- The lower half of a quadcopter's motor pod: it closes the pod, supports the motor, glows with a lamp's light so the pilot sees the craft in a dim room, and carries a foot.
- Datum: rotor axis; +y away from the body; z up from the arm's mid height, floor at z -20; mm.
- Pod top: joint face z 1, 12 wide, y -16.2 to 9.5. Screw bosses at y -10.6 and 6.9 take 1.4 screws from below, heads 2.7. Two legs hang at x ±4.4 to ±5.8, down to z -7; they are 3.2 wide at the joint face and taper by 1° a side to 2.9 at the tip.
- Arm end: 4.8 wide, underside z -2.3, entering at the -y end. Its eye at y -10.6 has its underside at z 0.2.
- Motor: 8.5 can, lower end z -9.7.
- Lamp: 2.0 across, pointing down at y -6.35, flange at z -9.6.
- Foot: 2.4 high, with a 2.9 stem on the axis. The stem's head, 3.8 across and 1.2 high, springs open over the cup's floor.
- Landing load 9 N up through the foot.
- 400,000 a year.

Because the cup has to glow, it is moulded in milky ABS, and its 1.1 mm wall spreads the light of the lamp. The boat shape has 2° of draft and pulls straight down.

Two 4.8 mm posts meet the arm's eye and the pod top. Each is hollow from below, so the 2.7 mm screw heads sit in 2.9 mm wells and clamp through 1 mm of plastic. The screw by the arm thus clamps cup, arm and pod top at once.

A 0.95 mm rib rises to z -9.7 and stands under the motor, so that a knock on the propeller cannot push the can down. A small socket, bored 2.1 mm, takes the lamp, which is glued in.

Under the floor a 5.2 mm stub reaches to z -17.6, where the foot takes over, with a hole for its stem. A notch at the heel clears the arm, and two tapered slots locate the pod top's legs.

The part in build123d (millimetres):

```python
"""Pod cup."""

from math import radians, sqrt, tan
from build123d import *

MID = 20  # mid plane over the floor
WALL, PLATE, RIB = 1.0, 1.1, 0.95  # curved walls, flat walls and ribs
FINE_DRAFT = 0.7
PLAY = 0.1
LEAD_IN = 0.3
CLEAR_D = 1.6
WELL_D = 2.9
POST_D = 4.8
ARM_H = 4.6
TENON_W = 4.8
TENON_FOOT = -ARM_H / 2
EYE_Z = 0.2
POD_IN, POD_OUT, POD_W, POD_WAIST, POD_SIDE_R = -16.2, 9.5, 12, -4, 58
POD_HEEL_R, POD_TOE_R = 1, 0.45
POD_SPLIT = 1
TUBE_Z = 11.4
POD_SCREW_IN, POD_SCREW_OUT = -10.6, 6.9
LEG_W, LEG_Z = 3.2, -7  # the pod top's legs in the cup's slots
CUP_Z, CUP_HEEL, CUP_FLAT, CUP_DRAFT, CUP_EDGE = -14.5, -5, (-7, 4.6), 2, 1.2
STUB_D = 5.2
FOOT_H = 2.4
FOOT_STEM_D = 2.9
FOOT_HEAD_D = 3.8
LAMP_Y, LAMP_Z, LAMP_D = -6.35, -9.6, 2
MOTOR_L = 20
MOTOR_Z = TUBE_Z - PLATE
BASE = (Align.CENTER, Align.CENTER, Align.MIN)
STUB_Z = FOOT_H - MID


def slope(angle):
    return tan(radians(angle))


def block(xs, ys, zs, mode=Mode.ADD):
    """A box between two values of each coordinate."""
    with Locations([tuple(sum(v) / 2 for v in (xs, ys, zs))]):
        Box(*(abs(b - a) for a, b in (xs, ys, zs)), mode=mode)


def post(places, d, tip, root, mode=Mode.ADD, draft=FINE_DRAFT):
    """Round bosses or cored holes along z, d across at the tip and drafted toward the root."""
    with Locations([Plane((x, y, tip), z_dir=(0, 0, root - tip)) for x, y in places]):
        if draft:
            Cone(d / 2, d / 2 + abs(root - tip) * slope(draft), abs(root - tip), align=BASE, mode=mode)
        else:
            Cylinder(d / 2, abs(root - tip), align=BASE, mode=mode)


def bore(places, d, mouth, floor, lead=LEAD_IN):
    """Straight holes along z with a lead-in at the mouth."""
    post(places, d, floor, mouth, Mode.SUBTRACT, 0)
    post(places, d - 0.02, mouth + (lead if floor > mouth else -lead), mouth, Mode.SUBTRACT, 35)


def rib(xs, ys, tip, root):
    """A drafted rib along z, of that size at its tip."""
    grow = 2 * abs(root - tip) * slope(FINE_DRAFT)
    foot = Face.make_rect(abs(xs[1] - xs[0]) + grow, abs(ys[1] - ys[0]) + grow, Plane((sum(xs) / 2, sum(ys) / 2, root), (1, 0, 0), (0, 0, tip - root)))
    extrude(foot, abs(root - tip), taper=FINE_DRAFT)


def drafted(plan, height, angle):
    """A plan raised (or sunk, if the height is negative) with drafted sides."""
    z = plan.face().center().Z
    solid = Solid.extrude(plan.face(), (0, 0, height))
    return solid.draft(solid.faces() - solid.faces().filter_by(Axis.Z), Plane((0, 0, z), z_dir=(0, 0, height)), angle)


def side_view(*points):
    """A polygon in y and z."""
    return Face(Wire.make_polygon([(0, y, z) for y, z in points]))


def across(face, half, mode=Mode.ADD):
    """A side view, extruded to both sides of x = 0."""
    extrude(face.moved(Location((-half, 0, 0))), 2 * half, dir=(1, 0, 0), mode=mode)


def pod_plan(inset, rounded=True):
    """The pod's outline where top and cup meet."""
    r = POD_SIDE_R - inset
    side = [(POD_W / 2 - POD_SIDE_R + sqrt(r * r - (y - POD_WAIST) ** 2), y) for y in (POD_IN + inset, POD_WAIST, POD_OUT - inset)]
    other = [(-x, y) for x, y in side[::-1]]
    with BuildSketch(Plane.XY.offset(POD_SPLIT)) as plan:
        with BuildLine():
            ThreePointArc(*side)
            Line(side[-1], other[0])
            ThreePointArc(*other)
            Line(other[-1], side[0])
        make_face()
        if rounded:
            fillet(plan.vertices().group_by(Axis.Y)[0], POD_HEEL_R - inset / 2)
            fillet(plan.vertices().group_by(Axis.Y)[-1], POD_TOE_R)
    return plan.sketch


def cup_body(inset):
    """The boat-shaped cup as a solid, inset from its skin."""
    with BuildPart() as cup:
        add(drafted(pod_plan(inset, rounded=False), CUP_Z - POD_SPLIT - 1, CUP_DRAFT))
        with BuildSketch(Plane.YZ) as keel:
            ends = [(flat + 1.3 * (end - flat), CUP_Z + 1.3 * (CUP_HEEL - CUP_Z)) for flat, end in zip(CUP_FLAT, (POD_IN, POD_OUT))]
            Polygon(ends[0], (CUP_FLAT[0], CUP_Z), (CUP_FLAT[1], CUP_Z), ends[1], (ends[1][0], 5), (ends[0][0], 5), align=None)
            fillet(keel.vertices().group_by(Axis.Y)[0], 3.5)
            if inset:
                offset(amount=-inset, kind=Kind.INTERSECTION)
        across(keel.sketch, POD_W, Mode.INTERSECT)
        fillet([e for e in cup.edges() if abs(e.center().X) < 1 and CUP_HEEL - 2 < e.center().Z < 0], 3 - inset)
        fillet([e for e in cup.edges() if abs(e.center().X) > 1 and e.center().Z < POD_SPLIT - 0.1], CUP_EDGE - inset / 2)
    return cup.part


def leg_slot():
    top, foot = LEG_W / 2 + PLAY, LEG_W / 2 - PLAY
    return side_view((-top, POD_SPLIT), (-foot, LEG_Z - PLAY), (foot, LEG_Z - PLAY), (top, POD_SPLIT))


posts = [(0, POD_SCREW_IN), (0, POD_SCREW_OUT)]
with BuildPart() as cup:
    post(posts[:1], POST_D, EYE_Z, CUP_Z)
    post(posts[1:], POST_D, POD_SPLIT, CUP_Z)
    post([(0, LAMP_Y)], LAMP_D + 2 * RIB + PLAY, LAMP_Z, CUP_Z)
    rib((-RIB / 2, RIB / 2), (FOOT_HEAD_D / 2 + 0.3, POD_SCREW_OUT), MOTOR_Z - MOTOR_L, CUP_Z)
    add(cup_body(WALL / 2), mode=Mode.INTERSECT)
    with BuildPart():
        add(cup_body(0))
        add(cup_body(PLATE), mode=Mode.SUBTRACT)
    post([(0, 0)], STUB_D, STUB_Z, CUP_Z + WALL / 2, draft=5)
    post([(0, 0)], FOOT_STEM_D, CUP_Z + PLATE, STUB_Z, Mode.SUBTRACT)
    post([(0, 0)], FOOT_STEM_D, STUB_Z + LEAD_IN, STUB_Z, Mode.SUBTRACT, 35)
    bore([(0, LAMP_Y)], LAMP_D + PLAY, LAMP_Z, LAMP_Z - 3.2, 0.2)
    post(posts[:1], WELL_D, EYE_Z - WALL, CUP_Z, Mode.SUBTRACT)
    post(posts[1:], WELL_D, POD_SPLIT - WALL, CUP_Z, Mode.SUBTRACT)
    post(posts, CLEAR_D, POD_SPLIT, CUP_HEEL, Mode.SUBTRACT, 0)
    # Notch for the arm's tenon, and slots for the pod top's legs
    block((-TENON_W / 2 - PLAY, TENON_W / 2 + PLAY), (POD_IN - 1, POD_IN + 2), (TENON_FOOT, POD_SPLIT), Mode.SUBTRACT)
    across(leg_slot(), POD_W, Mode.SUBTRACT)

result = cup.part
```
